Design the floor of the mower's rear bay; 300 a year. Datum: machine centre line and centre of the front cross tube. Sizes are x across, y to the rear, in mm.

It lies on two 40 mm wide cross tubes, at y 0 and 126, and stays on them for good. It carries about 20 kg over rough ground:
- petrol tank, 262 × 132, its edges rounded to 12 mm, centred at y −19; M5 strap screws at x ±149, y 27
- two batteries, together 362 × 77, centred at y 102.5; M5 screws at x ±199, y 91
- motor driver: four M5 screws, 136 × 110 about (300, 28)
- contactor: two M5 screws at x 194, y −29 and 39
- control box: four M4 studs, 100 × 136 about (−294, 28)

A U-shaped bulkhead, open to the front, stands round the tank at x ±162, its rear wall at y 54. Spilt petrol must not collect there. Room: 764 wide, y −105 to 147.

One flat plate does this: 760 mm wide, laser-cut from S235 and welded to the two tubes. Tank and batteries both have their centres within 24 mm of a tube's centre line, so the plate hardly bends and needs no folded edges.

Thickness comes from the screws. At 4 mm an M5 thread has five turns, so ten tapped holes replace ten nuts, and straps, driver and contactor come off from above. The control box's four studs get plain 4.5 mm holes. Every hole misses the tubes, so screw ends and nuts are free underneath.

In the middle the front edge reaches forward to y −87 to carry the whole tank; at the sides it steps back to −69.

With the nose uphill, petrol runs to the bulkhead's rear wall, so a 10 mm drain lies 10 mm in front of it. That one alone is too few: across a bank with the nose a little uphill, petrol collects in the lower rear corner, 162 mm from it. So two more 10 mm drains lie in the rear corners, at x ±152, y 45. The exhaust ends near the one at x 152, at x 222, y −42, so a steel pipe must lead from that drain outward to x 330, falling only 60 mm on the way, so that it passes above the exhaust's jet. An open front is not safe either: with the nose down, petrol drops from it onto the deck and runs to the brake resistor, which is hot downhill, and to the muffler. So the front needs a wall 40 mm high, bolted on after the tank and sealed to plate, bulkhead and tank outlet. Behind it lie two more 10 mm drains, at x ±152, y −75, each with a steel pipe straight down behind the deck to 200 mm below the plate.

The three pipes, 12 × 1, are asked of the frame's designer, to be welded under their drains. The wall is asked of the bulkhead's designer. The plate reaches only 2 mm past the tank, so the wall stands against the plate's front edge and is bolted to the bulkhead's sides; the plate needs no holes for it. No petrol may go into the tank until pipes and wall are fitted. The threads are masked when the frame is powder-coated.

CAD program (FreeCAD, mm):

```python
"""Tray. Here y counts from the machine's origin, 627 in front of the front cross tube's centre; z = 0 is the plate's underside."""

import FreeCAD as App
import Part
from FreeCAD import Vector

SIDES = (-1, 1)  # right, left
CLEAR = {3: 3.4, 4: 4.5, 5: 5.5, 6: 6.6, 8: 9, 10: 11, 12: 13, 16: 17}  # ISO 273 clearance holes
TRAY_T, TRAY_HALF, TRAY_Y = 4, 380, (540, 558, 765)  # its front edge in the middle and at the sides, its back edge
TANK = (262, 132, 202)
TANK_STRAP_Y = 654
WELL_HALF = 162
WELL_Y = (544, 681)
DRAIN_D = 10
DRAIN_X, DRAIN_Y = 152, (552, 672)  # one more drain in each corner of the well, clear of the tank strap's feet
BATTERY = (181, 77, 167)
BATTERY_STRAP_Y = 718
STRAP_FOOT = 28
DRIVER_AT = (300, 655)
DRIVER_BOLTS = (136, 110)
CONTACTOR_AT, CONTACTOR_BOLTS = (194, 632), 68
BOX_AT = (-294, 655)
BOX_FEET = (100, 136)


def grid(width, length, about=(0, 0)):
    return [(about[0] + i * width / 2, about[1] + j * length / 2) for i in SIDES for j in SIDES]


STRAP_SCREWS = [(s * (half + STRAP_FOOT - 10), y) for half, y in ((TANK[0] / 2, TANK_STRAP_Y), (BATTERY[0], BATTERY_STRAP_Y)) for s in SIDES]
UNIT_SCREWS = [*grid(*DRIVER_BOLTS, DRIVER_AT), *((CONTACTOR_AT[0], CONTACTOR_AT[1] + s * CONTACTOR_BOLTS / 2) for s in SIDES)]
TRAY_TAPS, BUFFERS = [*STRAP_SCREWS, *UNIT_SCREWS], grid(*BOX_FEET, BOX_AT)


def holes(points, diameter):
    return [Part.makeCylinder(diameter / 2, TRAY_T + 2, Vector(x, y, -1)) for x, y in points]


middle, front, back = TRAY_Y
half = [(WELL_HALF + 12, middle), (WELL_HALF + 30, front), (TRAY_HALF, front), (TRAY_HALF, back)]
outline = [Vector(x, y, 0) for x, y in [*half, *((-x, y) for x, y in half[::-1])]]
tray = Part.Face(Part.makePolygon([*outline, outline[0]])).extrude(Vector(0, 0, TRAY_T))
tray = tray.makeFillet(6, [e for e in tray.Edges if e.BoundBox.ZLength > TRAY_T / 2])
tray = tray.cut([
    *holes(TRAY_TAPS, 5),
    *holes(BUFFERS, CLEAR[4]),
    *holes([(0, WELL_Y[1] - DRAIN_D), *((s * DRAIN_X, y) for s in SIDES for y in DRAIN_Y)], DRAIN_D),
])

result = tray
Part.show(result)
```
